Four shaft ends in a robot each carry a gear or pulley, which one M6 screw in the shaft's end must clamp against a shoulder. This part passes the screw's force to the hub.

- Screw: M6, head 10 mm across and 6 high, tightened to 15 kN.
- Hub bores: 19 mm on three shafts, 16 on one; the mouth is up to 20 mm wide with its chamfer, and a keyway 6 wide reaches 12.3 from the axis. Hubs are at least 33 mm across.
- The hub's end stands 0.5 to 1 mm proud of the shaft, so nothing supports the middle.
- Tightest place: a round pocket 30 mm across and 11 deep from the hub's end, which must also hold the screw head.
- Turns at up to 5,000 rpm, in grease or dry air.
- One size for all four shafts; 1,200 a year.

The part is a small plate bent between the screw head and the hub's bore. Half the clamp force, 7,500 N, acts across a diameter with a lever of 0.64 × (10 - 5) mm, which makes 24,000 N mm. At 26 mm across, 3 mm thick and with a 6.6 mm hole, the section modulus is 19.4 × 3² / 6 = 29 mm³, so the stress is about 820 MPa.

Mild steel would dish and the clamp would go slack. Wear plate of 450 HB yields at around 1,200 MPa and can be cut by laser as bought, with no heat treatment. At 2 mm the stress would pass 1,800 MPa.

The 26 mm diameter leaves a 3 mm seat outside the widest bore mouth, just spans the keyway, and leaves 2 mm of air in the 30 mm pocket. Washer and screw head together take 9 of the 11 mm of depth.

The model, in OpenSCAD:

```openscad
// Shaft washer.

$fn = 96;

washer_d = 26;
washer_t = 3;  // hard, so that it passes its screw's 15 kN on to the hub
inside = 6.6;  // M6, ISO 273 medium
eps = 0.01;

difference() {
    cylinder(d = washer_d, h = washer_t);
    translate([0, 0, -eps])
        cylinder(d = inside, h = washer_t + 2 * eps);
}
```
